- Joins a drone's motor to its arm and houses the speed controller.
- Datum: motor axis at arm height; x outward, z up.
- Arm tube: 30 mm, ends at x = -64, with a 4 mm locating hole underneath at x = -78. A separate cap grips it from above by M3 screws at x = -92 and -72, y = ±19.5.
- Motor: 28 mm spigot, 2 mm deep; four M4 screws at (±12.5, ±12.5). The rotor turns above z = 1, but for its shaft's 15 mm collar, which reaches down through the spigot's opening to z = -4.
- Three motor leads come down at x = 34.5, 8 mm apart. Supply leads pass from the tube to x = -53.
- Controller: 1.6 mm board within a 41 mm radius plus a tail towards the arm, underside at z = -21, parts 12.8 mm high. It is potted up to z = -6. M3 cover screws at (±27.5, ±23).
- Load: 138 N up, 5.4 N m about the motor axis.
- Rain and rinsing; 12,000 a year.

Thrust, heat and water all meet here, so one aluminium piece serves as bracket and housing. At 12,000 a year it is forged in 6061-T6, and only seats, openings and threads are machined. Milling the hollow from solid would turn most of the metal into chips.

A 3 mm deck carries the motor. Below it a wall surrounds the controller; with 2° of draft outside and 2.2° inside, it thins from 3.4 mm at the deck to 2.1 mm at the rim. With the deck, the housing is 21 mm deep, which leaves 3.6 mm between the tallest parts and the deck. The plan is a teardrop: a 46 mm radius round the motor, narrowing to the tube.

The tube lies in a half-round saddle 34 mm long, with a 3 mm wall. An M4 thread under it takes a screw whose tip enters the tube's hole and sets the motor upright.

Three 2.5 mm holes pierce the wall just above the potting, so that rain coming through the motor runs out.

CAD program (CadQuery, mm):

```python
"""Motor mount."""

import math
import cadquery as cq

CLEAR = {2.5: 2.9, 3: 3.4, 4: 4.5, 5: 5.5}  # clearance holes
TUBE_D = 30
TUBE_STOP = 64
POD_R = 46
POD_DEPTH = 21
POD_WALL = 2.8
POD_DECK = 3
NECK_X = -64
NECK_HALF = 19
SADDLE_END = -98
SADDLE_D = 36
SADDLE_SCREWS = [(x, y) for x in (-92, -72) for y in (-19.5, 19.5)]
SADDLE_BOSS = 9
SADDLE_STOCK = 1
KEY_X = -78
KEY_Z = -20.5
LEAD_WAY_X, LEAD_WAY, LEAD_WAY_DEPTH = -59, (18, 22), 3.5  # from the tube into the pod
COVER_SCREWS = [(x, y) for x in (-27.5, 27.5) for y in (-23, 23)]
CARRIER_SCREWS = [(x, y) for x in (-12.5, 12.5) for y in (-12.5, 12.5)]
ESC_T = 1.6
DRAIN_D = 2.5
DRAIN_Z = -4.7
DRAIN_BEARINGS = (-110, 0, 110)
PHASE_X, PHASE_SLOT = 34.5, (24, 11)  # motor leads through the deck
PILOT_D = 28


def tan(degrees):
    return math.tan(math.radians(degrees))


def polar(radius, degrees):
    return (radius * math.cos(math.radians(degrees)), radius * math.sin(math.radians(degrees)))


def peg(points, diameter, start, end, draft):
    """Drafted round bosses along z, which narrow from start down to end."""
    height = start - end
    cone = cq.Solid.makeCone(
        diameter / 2, diameter / 2 - height * tan(draft), height, cq.Vector(0, 0, start), cq.Vector(0, 0, -1)
    )
    return cq.Workplane("XY").pushPoints(points).eachpoint(lambda loc: cone.moved(loc))


def pod_plan(less=0, z=0):
    """The teardrop outline of a motor pod."""
    neck_r, waist_r = 7, 20
    slope = math.degrees(math.atan2(16, -10 - NECK_X))
    side = 90 + slope  # bearing that the upper flank faces
    nx, ny = polar(1, side)
    flank = NECK_X * nx + NECK_HALF * ny  # distance of the flank from the pod's axis

    # centres of the neck's corner and of the waist
    kx = NECK_X + neck_r
    ky = (flank - neck_r - kx * nx) / ny
    waist = side + math.degrees(math.acos((flank + waist_r) / (POD_R + waist_r)))
    cx, cy = polar(POD_R + waist_r, waist)

    def around(x, y, radius, bearing):
        dx, dy = polar(radius, bearing)
        return (x + dx, y + dy)

    upper = [
        around(kx, ky, neck_r - less, 180),
        around(kx, ky, neck_r - less, (180 + side) / 2),
        around(kx, ky, neck_r - less, side),
        around(cx, cy, waist_r + less, side + 180),
        around(cx, cy, waist_r + less, (side + waist) / 2 + 180),
        polar(POD_R - less, waist),
    ]
    lower = [(x, -y) for x, y in upper]
    return (
        cq.Workplane("XY", origin=(0, 0, z))
        .moveTo(*upper[0])
        .threePointArc(upper[1], upper[2])
        .lineTo(*upper[3])
        .threePointArc(upper[4], upper[5])
        .threePointArc((POD_R - less, 0), lower[5])
        .threePointArc(lower[4], lower[3])
        .lineTo(*lower[2])
        .threePointArc(lower[1], lower[0])
        .close()
        .val()
    )


def pod(less, start, end, draft):
    """A drafted teardrop, which narrows from start to end."""
    narrower = less + abs(end - start) * tan(draft)
    return cq.Workplane(obj=cq.Solid.makeLoft([pod_plan(less, start), pod_plan(narrower, end)], True))


def saddle_bore():
    """Seat for the 30 mm arm tube and its shoulder."""
    r, shoulder = TUBE_D / 2, 0.3 - TUBE_STOP
    forged = r - SADDLE_STOCK
    return (
        cq.Workplane("XZ")
        .polyline([
            (SADDLE_END, 0),
            (SADDLE_END, r + 0.5),
            (SADDLE_END + 0.5, r),
            (-TUBE_STOP, r),
            (-TUBE_STOP, forged),
            (shoulder, r - 3),
            (shoulder + 1, 0),
        ])
        .close()
        .revolve(360, (0, 0, 0), (1, 0, 0))
    )


PITCH = {3: 0.5, 4: 0.7, 5: 0.8}


def tapped(d, depth):
    """A blind tapped hole down from z = 0, drilled three pitches deeper."""
    core, drilled = (d - PITCH[d]) / 2, depth + 3 * PITCH[d]
    return (
        cq.Workplane("XZ")
        .polyline([(0, 0), (d / 2, 0), (d / 2, -depth), (core, -depth), (core, -drilled), (0, -drilled - 0.6 * core)])
        .close()
        .revolve(360, (0, 0, 0), (0, 1, 0))
    )


top = cq.Workplane("XY")

# lower half of the saddle
mount = (
    cq.Workplane("XZ")
    .polyline([
        (SADDLE_END, 0),
        (SADDLE_END, TUBE_D / 2 + 0.5),
        (SADDLE_END + 0.4, SADDLE_D / 2),
        (-84, SADDLE_D / 2),
        (NECK_X + 4, POD_DEPTH - 0.5),
        (NECK_X + 4, 0),
    ])
    .close()
    .revolve(360, (0, 0, 0), (1, 0, 0))
    .cut(cq.Workplane("XY").box(200, 50, 50, centered=(True, True, False)))
)

# pod, saddle flange and bosses
flange = (
    cq.Workplane(cq.Plane(origin=(-72, 0, 0), xDir=(1, 0, 0), normal=(0, 0, -1)))
    .rect(40, 45)
    .extrude(POD_DECK, taper=2)
)
mount = (
    mount.union(pod(0, 0, -POD_DEPTH, 2))
    .union(flange)
    .union(peg(SADDLE_SCREWS, 8.4, 0, -SADDLE_BOSS, 2))
    .cut(pod(POD_WALL, -POD_DEPTH, -POD_DECK, 2.2))
    .union(peg(COVER_SCREWS, 8, -POD_DECK, ESC_T - POD_DEPTH, 2.2))
    .union(peg([(KEY_X, 0)], 10, -TUBE_D / 2, KEY_Z, 5))
    .cut(saddle_bore())
)

mount = mount.copyWorkplane(top).pushPoints([(KEY_X, 0)]).hole(4)  # M4

for bearing in DRAIN_BEARINGS:
    drain = (
        cq.Workplane("YZ", origin=(POD_R - 2 * POD_WALL, 0, DRAIN_Z))
        .circle(DRAIN_D / 2)
        .extrude(4 * POD_WALL)
        .rotate((0, 0, 0), (0, 0, 1), bearing)
    )
    mount = mount.cut(drain)

# deck openings
pilot = cq.Workplane("XY").circle(PILOT_D / 2 + 0.05).extrude(-POD_DECK)
phase_slot = cq.Workplane("XY", origin=(PHASE_X, 0, 0)).slot2D(*PHASE_SLOT, angle=90).extrude(-POD_DECK)
lead_way = (
    cq.Workplane("XY", origin=(LEAD_WAY_X, 0, 0))
    .rect(*LEAD_WAY)
    .extrude(-LEAD_WAY_DEPTH)
    .edges("|Z")
    .fillet(4.5)
)
mount = mount.cut(pilot).cut(phase_slot).cut(lead_way)

mount = mount.copyWorkplane(top).pushPoints(CARRIER_SCREWS).hole(CLEAR[4])
mount = mount.copyWorkplane(top).pushPoints(SADDLE_SCREWS).hole(3, SADDLE_BOSS)  # M3

cover_hole = tapped(3, 8).rotate((0, 0, 0), (1, 0, 0), 180).translate((0, 0, ESC_T - POD_DEPTH)).val()
mount = mount.cut(cq.Workplane("XY").pushPoints(COVER_SCREWS).eachpoint(lambda loc: cover_hole.moved(loc)))

result = mount
```
